In an 8-speed shifter this part winds a 1.2 mm cable at 9 mm radius through 130°, on a 6.9 mm post; z = 0 is the underside of the deck above, and the cable leaves along −x at z = −7.6, its head 4.4 mm across and 4.5 mm long. It turns a 1.5 mm ratchet plate, top at z = −11.3, by a cross-shaped opening 16 mm wide with 4 mm arms, one of them, toward +x at 0°, 5.2 mm, wider on its +y side; it houses a return spring of 14.1 mm inside and 15.5 mm outside diameter under the deck, its 0.7 mm lower leg hooked down into this part 7.8 mm out at 50°, and swings a 2.4 mm pin, 6 mm from a pivot at (−12.5, 2), from 50° by 0.225° per degree. A fixed block from −40° to −27°, 10 to 14.3 mm out and down to z = −2.8, its inner corner at −40° rounded to 1.2 mm, ends its travel at 0° and 134°; the cable pulls 150 N, a hard thumb drives it on the block with 3,240 N·mm, new cables must thread in blind, and 500,000 are needed a year.

So many functions in one piece call for a moulding, and acetal slides well on a steel post. The bore runs 12.6 mm along the post, so 150 N presses it with only 150/(7 x 12.6) = 1.7 MPa.

The cable lies in a groove with its floor at 8.4 mm radius. The head's seat has a funnel for a floor, which leads a new cable into the groove. Both open along the cable, so two slides can form them.

Above the drum, the flange's edge is a spiral cam for the pin, and a well holds the spring. Below, keys fit the ratchet plate; the wide arm allows one position only.

The end stop is the hardest-worked spot. The flat faces meet from 11.07 to 13.5 mm radius, over 2.5 mm of height: 3,240 N·mm at 12.3 mm is about 263 N on 6.1 mm², or 43 MPa, against a yield near 65. The lug therefore has a 1.2 mm root radius and stands on a buttress that leads the push into the drum.

The part in FreeCAD (millimetres):

```python
"""Spool."""

import FreeCAD as App
import Part
from FreeCAD import Vector
from math import acos, atan2, cos, degrees, hypot, radians, sin, sqrt, tan


def polar(r, angle, *corner):
    return (r * cos(radians(angle)), r * sin(radians(angle)), *corner)


def turned(points, angle, origin=(0, 0)):
    """Points of a frame that stands at origin, turned by angle."""
    c, s = polar(1, angle)
    return [(origin[0] + x * c - y * s, origin[1] + x * s + y * c, *corner) for x, y, *corner in points]


CABLE_D, WIND_R, CABLE_Z = 1.2, 9, -7.6
HEAD_D, HEAD_L, HEAD_EDGE = 4.4, 4.5, 0.6  # standard shift cable head
FIRST_STEP, STEP = 22, 18
GEARS = [0, *(FIRST_STEP + STEP * k for k in range(7))]  # the spool's angle in gears 8 to 1
SPOOL_TURN = GEARS[-1] + 4
KEYS = [p for k, side in enumerate((3.2, 2, 2, 2)) for p in turned([(8, -2, 0.6), (8, side, 0.6), (5, side, 0.5), (2, 5, 0.5)], 90 * k)]  # one is wider on one side, so the plate fits one way only
PLATE_T = 1.5
RATCHET_Z = -12.8
RETAINER_Z = -14.5
POST_D = 7
POST_END_Z = RETAINER_Z + PLATE_T
BLOCK_FROM, BLOCK_TO = -40, -27  # the spool's stop
SPOOL_TOP, FLANGE_Z, SPOOL_Z, SPOOL_R, FLANGE_R, STOP_R = -0.3, -3.3, RATCHET_Z + PLATE_T, 10.1, 9.6, 12.3
WELL_R, WELL_Z, HUB_R, POCKET_R, POCKET_Z = 8.3, -4.6, 5.2, 6.9, -9.8
SEAT_LUG = [(-7, -6, 0), (-4, -12.4, 2), (2.8, -12.4, 1), (2.8, -6, 0)]
END_LUG_R, END_LUG_ROOT, END_LUG_FROM, END_LUG_TO = 13.5, 1.2, 156, 360 + BLOCK_FROM - SPOOL_TURN  # meets the stop when fully wound
BUTTRESS = [polar(WIND_R, 115, 0), polar(END_LUG_R + 0.5, END_LUG_FROM - 8, 3), polar(END_LUG_R + 0.5, END_LUG_TO + 8, 3), polar(WIND_R, 225, 0)]  # leads the thumb's push from that lug into the drum
DRAFT = 1
PIVOT = (-12.5, 2)
POINTER_RATIO = 0.225
TAIL = 6
TAIL_AT = 50
FOLLOWER_D = 2.4
SPRING_LOW_AT = polar(7.8, 50)


def outline(corners, z, inset=0):
    """A counter-clockwise polygon of (x, y, corner radius), with its sides set in by inset."""
    points = [Vector(x, y, z) for x, y, _ in corners]
    bends = []
    for before, at, after, (*_, r) in zip(points[-1:] + points, points, points[1:] + points, corners):
        u, v = (before - at).normalize(), (after - at).normalize()
        half, inward, convex = acos(u.dot(v)) / 2, (u + v).normalize(), 1 if v.cross(u).z > 0 else -1
        at = at + inward * (convex * inset / sin(half))
        r = max(r - convex * inset, min(r, 0.25))
        bends.append([at + u * (r / tan(half)), at + inward * (r / sin(half) - r), at + v * (r / tan(half))] if r else [at])
    edges = []
    for bend, following in zip(bends, bends[1:] + bends):
        if len(bend) > 1:
            edges.append(Part.Arc(*bend).toShape())
        edges.append(Part.makeLine(bend[-1], following[0]))
    return Part.Wire(edges)


def prism(corners, z0, z1, inset=0, draft=0):
    """An outline that narrows by draft from z0 to z1."""
    base = outline(corners, z0, inset)
    if not draft:
        return Part.Face(base).extrude(Vector(0, 0, z1 - z0))
    end = outline(corners, z1, inset + abs(z1 - z0) * tan(radians(draft)))
    return Part.makeLoft([base, end], True, True)


def boss(at, d, z0, z1, draft=DRAFT):
    """A round boss, peg or core pin that narrows from z0 to z1."""
    return lathe([(0, z0), (d / 2, z0), (d / 2 - abs(z1 - z0) * tan(radians(draft)), z1), (0, z1)]).translated(Vector(*at, 0))


def revolved(points, angle):
    """A closed polygon turned about the spool's axis."""
    return Part.Face(Part.makePolygon(points + points[:1])).revolve(Vector(0, 0, 0), Vector(0, 0, 1), angle)


def sector(r0, r1, a0, a1, z0, z1):
    profile = [Vector(r0, 0, z0), Vector(r1, 0, z0), Vector(r1, 0, z1), Vector(r0, 0, z1)]
    return revolved(profile, a1 - a0).rotated(Vector(0, 0, 0), Vector(0, 0, 1), a0)


def lathe(profile):
    """A round piece from its (radius, z) outline."""
    return revolved([Vector(r, 0, z) for r, z in profile], 360)


def follower_at(turn):
    """The pointer's pin when the spool has turned so far."""
    return turned([(TAIL, 0)], TAIL_AT + POINTER_RATIO * turn, PIVOT)[0]


def cable_groove(reach=15):
    r, flare = WIND_R - CABLE_D / 2, 0.05 * (reach - WIND_R)
    profile = [(r, CABLE_Z - 0.65), (reach, CABLE_Z - 0.7 - flare), (reach, CABLE_Z + 0.7 + flare), (r, CABLE_Z + 0.65)]
    return revolved([Vector(0, y, z) for y, z in profile], 180)


def head_seat(reach=15):
    """Its floor is a funnel that leads a new cable into the groove."""
    r, floor = HEAD_D / 2 + 0.08, HEAD_D / 2 - HEAD_EDGE
    seat = lathe([(0, 0.4 - floor), (0.4, 0.4 - floor), (r, r - floor), (r + reach / 100, reach), (0, reach)])
    return seat.rotated(Vector(0, 0, 0), Vector(0, 1, 0), 90).translated(Vector(-HEAD_L / 2, -WIND_R, CABLE_Z))


def pocket(start, end):
    """A curved slot in the well's floor that narrows downwards."""
    r, half = (HUB_R + POCKET_R) / 2 + 0.1, (POCKET_R - HUB_R) / 2
    middle = (start + end) / 2
    wires = []
    for z, h in ((WELL_Z, half), (POCKET_Z, half - (WELL_Z - POCKET_Z) * tan(radians(DRAFT)))):
        points = [
            polar(r + h, start, z),
            polar(r + h, middle, z),
            polar(r + h, end, z),
            turned([(r, h, z)], end)[0],
            polar(r - h, end, z),
            polar(r - h, middle, z),
            polar(r - h, start, z),
            turned([(r, -h, z)], start)[0],
        ]
        points = [Vector(*p) for p in points]
        points.append(points[0])
        wires.append(Part.Wire([Part.Arc(*points[k:k + 3]).toShape() for k in (0, 2, 4, 6)]))
    return Part.makeLoft(wires, True, True)


pins = [turned([follower_at(turn)], -turn)[0] for turn in range(-4, SPOOL_TURN + 5, 12)]
cam = [Vector(*polar(hypot(x, y) - FOLLOWER_D / 2, degrees(atan2(y, x)), FLANGE_Z)) for x, y in pins]

curve = Part.BSplineCurve()
curve.interpolate(cam)
stop = Vector(*polar(STOP_R, BLOCK_TO, FLANGE_Z))
centre = Vector(0, 0, FLANGE_Z)
chord = stop - cam[-1]
sag = STOP_R - sqrt(STOP_R**2 - (chord.Length / 2) ** 2)
bulge = (cam[-1] + stop) * 0.5 + Vector(-chord.y, chord.x, 0).normalize() * sag
cam_outline = Part.Wire([
    curve.toShape(),
    Part.Arc(cam[-1], bulge, stop).toShape(),
    Part.makeLine(stop, centre),
    Part.makeLine(centre, cam[0]),
])

flange = Part.makeCylinder(FLANGE_R, SPOOL_TOP - FLANGE_Z, centre)
part = Part.Face(cam_outline).extrude(Vector(0, 0, SPOOL_TOP - FLANGE_Z))
part = part.fuse([flange, sector(9, END_LUG_R, END_LUG_FROM, END_LUG_TO, FLANGE_Z, SPOOL_TOP)]).removeSplitter()

root = Vector(*polar(FLANGE_R, END_LUG_TO, (FLANGE_Z + SPOOL_TOP) / 2))
root_edge = min(part.Edges, key=lambda edge: (edge.CenterOfMass - root).Length)
part = part.makeFillet(END_LUG_ROOT, [root_edge])

part = part.fuse([
    prism(BUTTRESS, FLANGE_Z, CABLE_Z, draft=DRAFT),
    boss((0, 0), 2 * SPOOL_R, FLANGE_Z, SPOOL_Z),
    prism(SEAT_LUG, FLANGE_Z, SPOOL_Z + 0.6, draft=DRAFT),
    prism(KEYS, SPOOL_Z, RATCHET_Z - 0.1, 0.08),
]).removeSplitter()

part = part.cut(boss((0, 0), 2 * WELL_R + 0.2, SPOOL_TOP, WELL_Z).cut(boss((0, 0), 2 * HUB_R, WELL_Z, SPOOL_TOP)))  # spring well
for start in (-35, 68, 155):  # coring
    part = part.cut(pocket(start, start + 65))
part = (
    part.cut(boss(SPRING_LOW_AT, 1.1, WELL_Z + 1, WELL_Z - 2, 0))
    .cut(cable_groove())
    .cut(head_seat())
    .cut(boss((0, 0), POST_D, 0, POST_END_Z, 0))
)

result = part.removeSplitter()
Part.show(result)
```
